In a servo motor the front ball bearing must be held in its housing when the shaft is pushed inward with 98 N. Taking the bearing's rear face as zero, its outer ring is 35 mm across and stands 0.15 mm proud of the housing's boss, which has four M3 threads on a 42 mm circle and a rim of 52.2 mm inside diameter, 1 mm high; the inner ring, 21.4 mm across, and a 19 mm shaft collar turn at up to 4500 rpm in the middle. Plastic winding supports begin 2.7 mm behind zero and live wire 3.5 mm behind it, and 1.5 mm of air must remain to the wire. Yearly need: 60,000.

Only 2 mm of depth is usable, since live wire starts at 3.5 mm and needs 1.5 mm of air. That rules out raised screw heads. The part is a flat ring of S355, 2 mm thick, pierced and blanked from strip, then countersunk and zinc plated.

The countersinks are 6.72 mm wide at 90°, so M3 heads lie flush. They are 1.66 mm deep and leave 0.34 mm of straight hole below.

The 30 mm bore covers the outer ring by 2.5 mm all round and stays 4.3 mm clear of the inner ring. The outside is 52 mm, which the rim centres with 0.1 mm of play a side. Because the bearing stands proud, the plate bears on the ring before it meets the boss. The 98 N puts about 25 N on each screw.

CAD program (CadQuery, mm):

```python
"""Bearing retainer."""

import math
import cadquery as cq

M3_CLEAR = 3.4
RETAINER_D, RETAINER_BORE, RETAINER_T, RETAINER_PCD = 52, 30, 2, 42
SUNK_HEAD = 6.72  # ISO 10642 M3; flush heads keep 1.5 from the coils


def polar(radius, degrees, across=0):
    a = math.radians(degrees)
    return radius * math.cos(a) - across * math.sin(a), radius * math.sin(a) + across * math.cos(a)


RETAINER_SCREWS = [polar(RETAINER_PCD / 2, 90 * k) for k in range(4)]

retainer = (
    cq.Workplane("XY")
    .circle(RETAINER_D / 2)
    .circle(RETAINER_BORE / 2)
    .extrude(RETAINER_T)
    .faces(">Z")
    .workplane(origin=(0, 0, RETAINER_T))
    .pushPoints(RETAINER_SCREWS)
    .cskHole(M3_CLEAR, SUNK_HEAD, 90)
)

result = retainer
```
